This part joins a 145 mm u6 shaft to the jaw ring of a heavy coupling. We need 300 a year.

Take the ring's flat back face as datum. The ring has a 350 H7 recess, 5 mm deep, and 32 M20 threads on a 415 mm circle, at least 31 mm deep. The shaft ends 3.5 mm past the datum on the ring side and is free for 216.5 mm on the other. Its key is 36 x 20 to DIN 6885, 200 mm long. A loose ring of 500 mm bore must slide back over your part.

It carries 28,500 Nm steadily and 85,500 Nm in peaks, both ways, at up to 2,000 rpm, balanced to G6.3. Keep it under 85 kg. Fitters hang it from a crane to mount it and must be able to draw it off again.

The shaft is ground for a shrink fit, so I bore 145 H7. With a 255 mm barrel and 200 mm of grip the loosest fit holds about 60 kNm, and the key takes the other 25 kNm at about 250 MPa. A 150 mm grip would put over 500 MPa on the key, above the 390 I allow. A 300 mm barrel would add 28 kg to the hub's 74 and break the limit.

I forge it in 42CrMo4, stress relieve it and turn it. The bore sees about 275 MPa at the tightest fit, so it needs no hardening. A 30 mm fillet leads the barrel into the flange.

The flange is 452 mm across, so the loose ring passes, and has 32 holes of 22 mm. A 4 mm spigot centres the jaw ring without bottoming in its recess. An M20 thread over the keyway sits above the centre of mass: it takes an eye bolt for lifting, then a set screw. Two M24 threads in the inner face take a puller, used with the hub heated.

The part in CadQuery (millimetres):

```python
"""Flange hub."""

import cadquery as cq

HUB_D, HUB_L = 255, 202
HUB_FILLET, HUB_CHAMFER = 30, 5
FLANGE_D, FLANGE_T = 452, 22
CHAMFER, EDGE = 2, 1
BORE, BORE_CHAMFER = 145, 3  # ISO 286 H7, shrunk onto a u6 shaft at 240 C: the fit holds 60 kNm, the key the rest
KEY_W, KEY_DEPTH, KEY_CORNER = 36, 8.4, 1  # DIN 6885-1 keyway P9, for a key 36 x 20
SPIGOT_D, SPIGOT_H, SPIGOT_PLAY = 350, 4, 0.05  # H7/h7; the shrink fit swells it snug in the claw ring
SET_M = 20
SET_Z = 76  # over the centre of mass: an eye bolt in this thread carries the hub level
PULL_M, PULL_THREAD, PULL_HOLES, PULL_CIRCLE = 24, 36, 2, 215  # for a puller, in the inner face
SCREWS, BOLT_CIRCLE = 32, 415
SCREW_HOLE = 22
COARSE = {10: 1.5, 16: 2, 20: 2.5, 24: 3}  # ISO 261 pitches
KEY_R = BORE / 2 + KEY_DEPTH


def drill_depth(m, thread):
    return thread + 3 * COARSE[m]


def hub_section():
    bore, barrel, flange, spigot = BORE / 2, HUB_D / 2, FLANGE_D / 2, (SPIGOT_D - SPIGOT_PLAY) / 2
    return (
        cq.Workplane("XZ")
        .moveTo(barrel, HUB_L - HUB_CHAMFER)
        .lineTo(barrel, FLANGE_T + HUB_FILLET)
        .tangentArcPoint((HUB_FILLET, -HUB_FILLET))
        .lineTo(flange - CHAMFER, FLANGE_T)
        .lineTo(flange, FLANGE_T - CHAMFER)
        .lineTo(flange, 0)
        .lineTo(spigot, 0)
        .lineTo(spigot, -SPIGOT_H + EDGE / 2)
        .lineTo(spigot - EDGE / 2, -SPIGOT_H)
        .lineTo(bore + BORE_CHAMFER, -SPIGOT_H)
        .lineTo(bore, -SPIGOT_H + BORE_CHAMFER)
        .lineTo(bore, HUB_L - BORE_CHAMFER)
        .lineTo(bore + BORE_CHAMFER, HUB_L)
        .lineTo(barrel - HUB_CHAMFER, HUB_L)
        .close()
    )


hub = hub_section().revolve(360, (0, 0), (0, 1))

keyway = (
    cq.Workplane("XY", origin=(0, 0, -SPIGOT_H))
    .box(KEY_R, KEY_W, SPIGOT_H + HUB_L, centered=(False, True, False))
    .edges("|Z and >X")
    .fillet(KEY_CORNER)
)
key_chamfer = (
    cq.Workplane("XZ", origin=(KEY_R, 0, HUB_L))
    .polygon(4, 2 * CHAMFER)
    .extrude(KEY_W / 2, both=True)
)
hub = hub.cut(keyway).cut(key_chamfer)

screw_holes = (
    cq.Workplane("XY")
    .polarArray(BOLT_CIRCLE / 2, 0, 360, SCREWS)
    .circle(SCREW_HOLE / 2)
    .extrude(FLANGE_T)
)
set_hole = cq.Workplane("YZ", origin=(0, 0, SET_Z)).circle(SET_M / 2).extrude(HUB_D)
hub = hub.cut(screw_holes).cut(set_hole)

pull_places = cq.Workplane("XY", origin=(0, 0, -SPIGOT_H)).polarArray(PULL_CIRCLE / 2, 90, 360, PULL_HOLES)
pull_threads = pull_places.circle(PULL_M / 2).extrude(PULL_THREAD)
pull_cores = pull_places.circle((PULL_M - COARSE[PULL_M]) / 2).extrude(drill_depth(PULL_M, PULL_THREAD))
hub = hub.cut(pull_threads).cut(pull_cores)

result = hub
```
